A track sprocket, 15 mm thick with a 50.3 mm bore and four 12 mm holes on an 80 mm circle, has to be mounted on a gearbox shaft of 30 mm with an 8 x 7 x 45 mm key and an M12 thread in its end. From the shaft's shoulder, the shaft is 56 mm long, the sprocket's inner face must lie 30 mm out, and the gearbox's 70 mm nose stops 6 mm short of the shoulder. The drive gives up to 170 N m either way on a mower that works in mud, and two a machine make 600 a year.

This is a flanged hub, turned from C45, with a broached keyway and zinc plating. At 170 N m the key pushes with 170 / 0.015 = 11.3 kN on 37 x 3.15 mm of keyway, or 97 MPa, which C45 takes with a good reserve.

A 56 mm neck brings the flange's face 30 mm out from the shoulder. The flange is 110 mm across and 12 mm thick, and is tapped M10 at four places; each bolt sees 170 / 0.04 / 4 = 1.1 kN. A 50 mm pilot centres the sprocket, so the bolts needn't, and it still leaves 6.7 mm of steel over the keyway.

The hub is 58 mm long, 2 mm more than the shaft. A washer under the end bolt therefore clamps the hub against the shoulder and not the shaft's own end.

The part in build123d (millimetres):

```python
"""Sprocket hub."""

from math import cos, radians, sin
from build123d import *

def polar(r, angle, about=(0, 0)):
    return about[0] + r * cos(radians(angle)), about[1] + r * sin(radians(angle))


OUTPUT_D = 30
OUTPUT_KEY = (8, 7)
SPROCKET_PCD, SPROCKET_PILOT, SPROCKET_FLANGE_D = 80, 50, 110
SPROCKET_HUB = (18, 30, 58)  # ends of its neck, flange and pilot


def contour(plane, corners):
    """A polygon through corners (u, v); a third number rounds that corner."""
    with BuildSketch(plane) as sketch:
        Polygon(*[c[:2] for c in corners], align=None)
        for u, v, r in (c for c in corners if len(c) == 3):
            fillet(sketch.vertices().sort_by_distance((u, v, 0))[0], r)
    return sketch.sketch


def turned(profile):
    """Half section through (radius, z) points, to revolve about Z."""
    return contour(Plane.XZ, profile)


def circles(plane, centres, d):
    with BuildSketch(plane) as sketch:
        with Locations(*centres):
            Circle(d / 2)
    return sketch.sketch


def keyed_bore(d, key):
    """A bore with its keyway toward +x."""
    with BuildSketch() as sketch:
        Circle(d / 2 + 0.02)
        Rectangle(keyway_top(d, key), key[0], align=(Align.MIN, Align.CENTER))
    return sketch.sketch


def keyway_top(d, key):
    return round(d / 2 + 0.45 * key[1] + 0.15, 1)


def ring_of(pcd, count=4, start=45, about=(0, 0)):
    return [polar(pcd / 2, start + 360 * i / count, about) for i in range(count)]


def hub_profile(neck_d, flange_d, pilot_d, ends):
    neck, flange, pilot = ends
    return [(neck_d / 2 - 1, 0), (neck_d / 2, 1), (neck_d / 2, neck), (flange_d / 2 - 1, neck), (flange_d / 2, neck + 1), (flange_d / 2, flange),
            (pilot_d / 2, flange), (pilot_d / 2, pilot - 1), (pilot_d / 2 - 1, pilot)]


SPROCKET_HUB_PROFILE = hub_profile(56, SPROCKET_FLANGE_D, SPROCKET_PILOT, SPROCKET_HUB)
profile = SPROCKET_HUB_PROFILE
bore = OUTPUT_D
key = OUTPUT_KEY
tapped = ring_of(SPROCKET_PCD)

length, r = profile[-1][1], bore / 2 + 0.02
with BuildPart() as wheel:
    revolve(turned([*profile, (r + 0.5, length), (r, length - 0.5), (r, 0.5), (r + 0.5, 0)]), Axis.Z)
    extrude(keyed_bore(bore, key), amount=length, mode=Mode.SUBTRACT)
    if tapped:
        extrude(circles(Plane.XY, tapped, 10), amount=length, mode=Mode.SUBTRACT)

result = wheel.part
```
